Between a motor-driven hub and an elliptical cam, this piece passes torque while letting the cam move 0.3 mm off the hub's axis in any direction. Heights run forward from the cam's face.

- Cam: a slot along y, 4.04 mm wide, 31.5 mm long and 2.2 mm deep; the face lies in a 32 mm recess.
- Hub: 20 mm body through the centre. Its flange is 28 mm across with flats 21 mm apart, facing ±y, and spans 1.54 to 3.74 mm.
- Up to 2.1 Nm at 2,000 rpm, sliding in grease each turn.
- 1,500 a year.

Two slides at right angles allow movement in every direction while still carrying torque. The lower face has two lugs, 4 mm wide and 2 mm high, that slide along y in the cam. The upper face has two cheeks, 21.04 mm apart, that let the hub slide along x.

Each lug carries 2,140 / (2 × 12.15) = 88 N, about 16 MPa on the upright 1.5 mm of its side that bears. That is light, but the faces rub constantly, so the C45 is hardened and the working flanks are ground.

A grinding wheel cannot finish a square corner between flank and web. It leaves a radius of some 0.2 mm, and the square edges of the cam's slot and the hub's flats, 0.02 mm off each flank, would ride up on it. So each flank is undercut at its foot, 0.5 mm high and 0.2 mm deep, and the wheel's rounded edge runs out there, clear of the web. A groove of that width in the web itself would not let the wheel in. The web keeps its full 1.5 mm, and each lug is still 3.6 mm wide at its foot.

A ring parted from bar is the blank; cheeks and lugs are milled from opposite sides, and a small T-slot cutter undercuts their flanks before hardening. A 1.5 mm web between them keeps the hub's flange 0.04 mm off its floor. The 20.6 mm bore gives the 0.3 mm of float, and the 28 mm outside stays 2 mm inside the recess.

The model, in build123d:

```python
"""Coupling disc. Its lugs slide along y in the cam's slot, and the hub's flats along x between its cheeks."""

from build123d import *

BREAK = 0.3
CHAMFER = 1
SLIDE_PLAY = 0.04
FLOAT = 0.3  # how far the coupling lets the cam move off the hub's axis
DISC_D, DISC_T, LUG_W, LUG_H = 28, 1.5, 4, 2
RELIEF_W, RELIEF_DEPTH = 0.5, 0.2  # undercut at the foot of each ground flank, where the wheel runs out
HUB_D = 20
HUB_FLATS = 21
FLOAT_BORE = HUB_D + 2 * FLOAT


def section(*corners):
    """The half section of a round piece, from its corners (diameter, height); a third number rounds that corner."""
    with BuildSketch(Plane.XZ, mode=Mode.PRIVATE) as half:
        Polygon(*[(d / 2, z) for d, z, *_ in corners], align=None)
        for d, z, radius in (corner for corner in corners if len(corner) == 3):
            fillet(half.vertices().sort_by_distance((d / 2, z, 0))[0], radius)
    return half.sketch


height = DISC_T + LUG_H
with BuildPart() as disc:
    revolve(section((FLOAT_BORE, -LUG_H), (DISC_D, -LUG_H), (DISC_D, height - BREAK), (DISC_D - 2 * BREAK, height),
                    (FLOAT_BORE + 2 * CHAMFER, height), (FLOAT_BORE, height - CHAMFER)), Axis.Z)
    with BuildSketch():
        Rectangle(2 * DISC_D, 2 * DISC_D)
        Rectangle(LUG_W, 2 * DISC_D, mode=Mode.SUBTRACT)
    extrude(amount=-LUG_H, mode=Mode.SUBTRACT)
    with BuildSketch(Plane.XY.offset(DISC_T)):
        Rectangle(2 * DISC_D, HUB_FLATS + SLIDE_PLAY)
    extrude(amount=LUG_H, mode=Mode.SUBTRACT)
    # The undercuts go into the lugs and cheeks, so that the web stays whole
    with BuildSketch():
        Rectangle(2 * DISC_D, 2 * DISC_D)
        Rectangle(LUG_W - 2 * RELIEF_DEPTH, 2 * DISC_D, mode=Mode.SUBTRACT)
    extrude(amount=-RELIEF_W, mode=Mode.SUBTRACT)
    with BuildSketch(Plane.XY.offset(DISC_T)):
        Rectangle(2 * DISC_D, HUB_FLATS + SLIDE_PLAY + 2 * RELIEF_DEPTH)
    extrude(amount=RELIEF_W, mode=Mode.SUBTRACT)

result = disc.part
```
